A cherry sits on this part while a punch drives out its pit. It must hold the flesh back, let the pit through and wipe it off as the punch returns.

Datum: the bottom of the seat on the punch's axis, z up the punch, x up the fruit's path. The punch leans 27.5° from upright, so fruit rolls in from +x, and a ridge at x −12 stops it.

- The seat is a round-bottomed trough along x, radius 14.7 mm, lowest at z 0.
- The pocket for the part spans x ±10.5 and runs from y −13 to an open side at y 17, between z −3 and 5. It narrows inward by 0.6° a side. The closed corner at x −10.5 has an 8 mm radius.
- The pocket's floor has a 16.5 mm hole on the axis.
- The punch has four ribs along x and y, 0.76 mm thick and 8.5 mm across, and goes 8 mm past z 0.

Pits measure up to 11 x 9.5 mm. The push is 60 N at most, 50,000 times. The cook takes the part out to wash it, by hand and with wet fingers. Yearly need: 60,000.

The part must fold, spring back and touch food, so it is silicone, about 55 Shore A, compression moulded with its opening formed by the tool.

The top continues the 14.7 mm trough, so fruit rolls in without a step and centres itself. Over a 14.5 mm bore the silicone thins to 1.2 mm. A cross of 14 x 2.4 mm slots, in line with the punch's ribs, and a 5.5 mm eye divide it into four flaps. Folded down they leave 14.5 − 2.4 = 12.1 mm, enough for an 11 mm pit.

Round the bore I keep a solid block that fills the pocket. A thin sheet would be pushed through the hole with the pit; the block rests on about 2 mm of floor at each side. A ring below it, 16.5 mm across and 0.8 mm deep, clicks into the hole and keeps the part from sliding out.

A tab 14 mm wide and 3 mm thick stands 12 mm out of the open side for wet fingers. Flap life is to be tested.

The part in CadQuery (millimetres):

```python
"""Membrane. The seat's floor: its hollow centres the fruit and holds it back, and four flaps let the pit through and wipe it off."""

from math import radians, tan
import cadquery as cq

WALL = 2
DRAFT = 0.6  # degrees, in polished tools
SLOPE = tan(radians(DRAFT))
SEAT_R = 14.7
RIDGE_X = -12
INLET_X = 26
THROAT_H = 34
SEAT = [(x, -x * SLOPE, SEAT_R + x * SLOPE) for x in (RIDGE_X, INLET_X)]
MEMBRANE_W, MEMBRANE_H, MEMBRANE_ENDS, MEMBRANE_R, FLANGE_T, TAB = 21, 8, (-13, 17), 8, 3, (14, 24)
FLAP_T, MEMBRANE_BORE, CROSS_L, CROSS_W, EYE_D = 1.2, 14.5, 14, 2.4, 5.5
PIT_HOLE_D, BEAD_H = 16.5, 0.8


def channel(stations, top, grow=0):
    """A round-bottomed way along x through (x, height of the floor, radius) stations, or the outside of its wall."""
    wires = []
    for n, (x, floor, radius) in enumerate(stations):
        half, middle = radius + grow, floor + radius
        wide = half + 2 * (top - middle) * SLOPE
        wires.append(
            cq.Workplane("YZ", origin=(x if n else x - grow, 0, 0))
            .moveTo(-half, middle)
            .threePointArc((0, floor - grow), (half, middle))
            .lineTo(wide, top)
            .lineTo(-wide, top)
            .close()
            .val()
        )
    return cq.Workplane(obj=cq.Solid.makeLoft(wires, True))


def drawer():
    """The membrane's block, which slides into the pocket from the open side at +y."""
    near, far = MEMBRANE_ENDS
    return (
        cq.Workplane("XZ", origin=(0, far, 0))
        .center(0, MEMBRANE_H / 2 - FLANGE_T)
        .rect(MEMBRANE_W, MEMBRANE_H)
        .extrude(far - near, taper=DRAFT)
        .faces("<Y")
        .edges("<X")
        .fillet(MEMBRANE_R)
    )


def pit_hole(depth):
    """The bead under the block, as wide as the hole in the pocket's floor that it clicks into."""
    return (
        cq.Workplane("XY", origin=(0, 0, -FLANGE_T / 2))
        .circle(PIT_HOLE_D / 2)
        .extrude(-FLANGE_T / 2 - depth)
    )


bore = (
    cq.Workplane("XY")
    .circle(MEMBRANE_BORE / 2)
    .extrude(MEMBRANE_H, both=True)
    .cut(channel(SEAT, THROAT_H, FLAP_T))
)

# Tab to pull it out by
tab = (
    cq.Workplane("XY", origin=(0, MEMBRANE_ENDS[1], -WALL))
    .rect(*TAB)
    .extrude(FLANGE_T)
    .edges("|Z")
    .fillet(2 * WALL)
)

membrane = (
    drawer()
    .union(pit_hole(BEAD_H))
    .union(tab)
    .cut(channel(SEAT, THROAT_H))
    .cut(bore)
    .cut(cq.Workplane("XY").circle(EYE_D / 2).extrude(FLANGE_T, both=True))
)
for turn in (0, 90):
    membrane = membrane.cut(
        cq.Workplane("XY").slot2D(CROSS_L, CROSS_W, turn).extrude(FLANGE_T, both=True)
    )

result = membrane
```
